This base carries the die plates and tapping station of a progressive stamping die. 12 a year. Positions are (x,y) in mm from its centre; slashes give all combinations.
- 110 kN passes to four bars, 35 wide, along x at y 202.5/61/-39/-202.5; M12 screws at x ±143.5. M12 eye bolts lift it.
- Footprint limit: 380 x 500.
- 25 mm guide posts: (-101.5,153) (129.5,156) (-101.5/129.5,-156).
- Die plates: M8 (-51/79,197/129/60.5/-39.5/-117.5/-197.5); 8 mm dowels (-28.5/56.5,163/92.5/-81.5/-163); vents (-47.5/75.5,167.5/91/-77/-168); pilot holes, to be vented too, at x 24, y 91.5/74.75/58 and every 16.75 from -42.5 to -126.25.
- 6 mm lifter springs: 8.5 deep (7.5/29,195.5/159) (8.5,86/-51/-84.5) (13,-126); 3 deep (30,100/-51/-84.5/-118).
- Tapping base: M8 (-135/-92,-23/45) (0/44,11); 12 mm pins (-58,8.5) (97.5,-5.5/27.5); 19 mm springs, 18 deep (-22/62,-11/33); 16 mm bolt heads enter from below (83,11) (-39,8.5).
- 20 mm drive screw dips through (-120,11), slides out left.
- Slugs fall within (-5..29,113..131) (30..38,-154..-136), terminals (-1..32,-185..-168).
- Oil drips at (24,24.5) (14.75,-5.75), drains left.

The shoe has to carry 110 kN between bars, keep posts and dowels in register, and let slugs, oil and the drive screw past. It is milled from C45 plate, since 12 a year repay no casting pattern, and its faces are ground.

It measures 320 x 440 x 40 mm. The widest gap between bars is 128.5 mm. With the whole load at its middle, 110,000 x 128.5 / 4 = 3.5 million N mm. Across a window and two post bores about 240 mm of width is left: 240 x 40² / 6 = 64,000 mm³, so 55 MPa.

Post bores and dowel holes go right through and are made in one set-up, which holds their spacing. The M12 threads also go through, so eye bolts fit from above.

A 24 mm slot open to the left gives the drive screw 2 mm a side. Three windows pass slugs and terminals. An 8 x 4 mm channel takes the oil to a sump, and a 9 mm side hole drains it.

CAD program (CadQuery, mm):

```python
"""Lower shoe."""

import math
import cadquery as cq


def polar(radius, angle, at=(0, 0)):
    return at[0] + radius * math.cos(math.radians(angle)), at[1] + radius * math.sin(math.radians(angle))


def heading(a, b):
    return math.degrees(math.atan2(b[1] - a[1], b[0] - a[0]))


def pairs(offset, *ys):
    """Places on both sides of the modules' centre line."""
    return [(MODULE_X + side * offset, y) for y in ys for side in (-1, 1)]


def across(offset, *xs):
    """Places on both sides of the tapping unit's centre line."""
    return [(x, UNIT_Y + side * offset) for x in xs for side in (-1, 1)]


def station(number, offset=(0, 0)):
    return PILOT_X + offset[0], FIRST_Y - number * FEED + offset[1]


PITCH = {3: 0.5, 4: 0.7, 5: 0.8, 6: 1, 8: 1.25, 12: 1.75, 16: 2}
TAP_DRILL = {3: 2.5, 4: 3.3, 5: 4.2, 6: 5, 8: 6.8, 12: 10.2, 16: 14}
THREAD_DEPTH = {4: 10, 5: 12, 8: 20}
DOWEL_D = 8
SHOULDER_HEAD_D = 16
EDGE = 0.8
DEBURR = 0.25
CORNER_R = 1  # takes the edge off the plates' upright corners
REAM_UNDER = 0.02
LIFT = 3
FEED, FIRST_Y, PILOT_X = 16.75, 125, 24
SMALL = (-9.25, 3.25)  # the M3 hole of the terminal, from its M8 hole
SHOE_T, DIE_BACKING_T = 40, 12
SHOE_W, SHOE_L = 320, 440
MODULE_X, UNIT_Y = 14, 11
PARALLEL_YS = (202.5, UNIT_Y + 50, UNIT_Y - 50, -202.5)
PARALLEL_HOLES = [(-143.5, 0), (143.5, 0)]
PARALLEL_SCREWS = [(x, y) for y in PARALLEL_YS for x, _ in PARALLEL_HOLES]
POST_X, POST_Y, POST_OFFSET = 115.5, 156, 3  # one post is offset, so that the upper half goes on one way only
POSTS = [(MODULE_X - POST_X, POST_Y - POST_OFFSET), *pairs(POST_X, POST_Y, -POST_Y)[1:]]
POST_D = 25
SUMP_D, SUMP_DEPTH, DRAIN_D, CHANNEL_W, CHANNEL_DEPTH = 18, 21.5, 9, 8, 4
CHANNEL = [(-135, -96.5), (-80, -96.5), (-80, -29), (121, -29)]  # leads the tapping oil to the sump
DRAIN, DRAIN_L = (-SHOE_W / 2, CHANNEL[0][1], 23.5), SHOE_W / 2 + CHANNEL[0][0]
VENTS, VENT_D, VENT_W, VENT_DEPTH = [((22, 58), (22, 110)), ((22, -42.5), (22, -140))], 9, 6, 2  # under pilot holes and guides
SHOE_MARKS = [(-155, 215), (-150, 215), (-155, 210)]
SHOE_MARK_D = 3.5
MARK_DEPTH = 2
SLUG_WINDOWS = [(-9, 33, 104.5, 136), (16.5, 43, -160, -132.5), (-9, 39, -186, -166)]  # the last is for the terminals
SLUG_WINDOW_R = 8.5
PIN_HEAD_H = 3
PIN_POCKET_D = 6.5
PIN_TRAVEL = LIFT + 0.5  # the lifters can sink below the die plates' face
PIN_SPRING_FITTED = 12

ENTRY = dict(screws=pairs(65, 197, 129, 60.5), guides=pairs(61.5, 167.5, 91), dowels=pairs(42.5, 163, 92.5),
             flat_lifters=[(7.5, 195.5), (29, 195.5), (7.5, 159), (29, 159), (8.5, 86)], round_lifters=[(30, 100)])
EXIT = dict(screws=pairs(65, -39.5, -117.5, -197.5), guides=pairs(61.5, -77, -168), dowels=pairs(42.5, -81.5, -163),
            flat_lifters=[(8.5, -51), (8.5, -84.5), (13, -126)], round_lifters=[(30, -51), (30, -84.5), (30, -118)])
BOTH = {name: places + EXIT[name] for name, places in ENTRY.items()}
DRIVE = (-120, UNIT_Y)
SPINDLES = [station(6), station(8, SMALL)]
TAIL_HOLE_D = 24
WAY_OUT = -SHOE_W / 2 - 15  # past the left side, so that the drive screw's slot is open there
BETWEEN_TAPS = 8.5
FLOAT_GUIDES = [*across(16.5, 97.5), (-58, BETWEEN_TAPS)]
FLOAT_PIN_D = 12
LIMIT_BOLTS = [(83, UNIT_Y), (-39, BETWEEN_TAPS)]
FLOAT_SPRINGS, FLOAT_SPRING_SEAT = across(22, -22, 62), 18
FLOAT_SPRING_HOLE_D = 20
BASE_SCREWS = across(34, -135, -92) + [(0, UNIT_Y), (44, UNIT_Y)]


def cut_slot(body, a, b, width, depth):
    middle = ((a[0] + b[0]) / 2, (a[1] + b[1]) / 2)
    return body.pushPoints([middle]).slot2D(math.dist(a, b) + width, width, heading(a, b)).cutBlind(-depth)


def break_edges(body, face=">Z"):
    """Of all that has been cut so far into the top, or, with "<Z", into the underside."""
    edges = [edge for wire in body.faces(face).val().innerWires() for edge in wire.Edges()]
    return body.newObject(edges).chamfer(DEBURR)


def blind_threads(body, places, size):
    """Tapped from the top, and drilled three pitches further."""
    return (
        body.pushPoints(places).hole(size, THREAD_DEPTH[size])
        .pushPoints(places).hole(TAP_DRILL[size], THREAD_DEPTH[size] + 3 * PITCH[size])
    )


def cut_oil_channel(body):
    (x0, y0), (x1, _), (_, y1), (x2, _) = CHANNEL
    w = CHANNEL_W / 2
    r = w + 1  # bend radius of the centre line
    return (
        body.moveTo(x0, y0 - w)
        .lineTo(x1 - r, y0 - w)
        .tangentArcPoint((x1 + w, y0 + r), relative=False)
        .lineTo(x1 + w, y1 - r)
        .tangentArcPoint((x1 + r, y1 - w), relative=False)
        .lineTo(x2, y1 - w)
        .tangentArcPoint((x2, y1 + w), relative=False)
        .lineTo(x1 + r, y1 + w)
        .tangentArcPoint((x1 - w, y1 - r), relative=False)
        .lineTo(x1 - w, y0 + r)
        .tangentArcPoint((x1 - r, y0 + w), relative=False)
        .lineTo(x0, y0 + w)
        .tangentArcPoint((x0, y0 - w), relative=False)
        .close()
        .cutBlind(-CHANNEL_DEPTH)
    )


# The workplane stays on the top face, so all depths are measured from there
shoe = cq.Workplane("XY", origin=(0, 0, SHOE_T)).rect(SHOE_W, SHOE_L).extrude(-SHOE_T)
shoe = cut_slot(shoe, DRIVE, (WAY_OUT, UNIT_Y), TAIL_HOLE_D, SHOE_T)  # for the drive screw's tail
shoe = shoe.edges("|Z and (<X or >X)").fillet(CORNER_R)
shoe = shoe.faces("|Z").edges().chamfer(EDGE)

shoe = cut_oil_channel(shoe)
shoe = shoe.pushPoints(CHANNEL[:1]).hole(SUMP_D, SUMP_DEPTH)
shoe = shoe.pushPoints(PARALLEL_SCREWS).hole(12)  # also take eye bolts from above
shoe = break_edges(shoe)

shoe = shoe.pushPoints(POSTS).hole(POST_D)
shoe = shoe.pushPoints(LIMIT_BOLTS).hole(SHOULDER_HEAD_D + 1)
for x0, x1, y0, y1 in SLUG_WINDOWS:
    window = cq.Workplane("XY").box(x1 - x0, y1 - y0, SHOE_T, centered=False).edges("|Z").fillet(SLUG_WINDOW_R)
    shoe = shoe.cut(window.translate((x0, y0, 0)))
shoe = break_edges(shoe, "<Z")

shoe = blind_threads(shoe, BOTH["screws"] + BASE_SCREWS, 8)
shoe = (
    shoe.pushPoints(BOTH["dowels"]).hole(DOWEL_D - REAM_UNDER)
    .pushPoints(FLOAT_GUIDES).hole(FLOAT_PIN_D)
    .pushPoints(BOTH["guides"]).hole(VENT_D)
)
for start, end in VENTS:
    shoe = cut_slot(shoe, start, end, VENT_W, VENT_DEPTH)
shoe = (
    shoe.pushPoints(FLOAT_SPRINGS).hole(FLOAT_SPRING_HOLE_D, FLOAT_SPRING_SEAT)
    .pushPoints(BOTH["flat_lifters"]).hole(PIN_POCKET_D, PIN_SPRING_FITTED - PIN_TRAVEL)
    .pushPoints(BOTH["round_lifters"]).hole(PIN_POCKET_D, PIN_SPRING_FITTED + PIN_HEAD_H - DIE_BACKING_T)
)

# The oil branch runs under both taps to the channel
shoe = cut_slot(shoe, SPINDLES[0], polar(56, heading(*SPINDLES), SPINDLES[0]), CHANNEL_W - 1, CHANNEL_DEPTH)
shoe = shoe.cut(cq.Workplane("YZ", origin=DRAIN).circle(DRAIN_D / 2).extrude(DRAIN_L))
shoe = shoe.pushPoints(SHOE_MARKS).hole(SHOE_MARK_D, MARK_DEPTH)

result = shoe
```
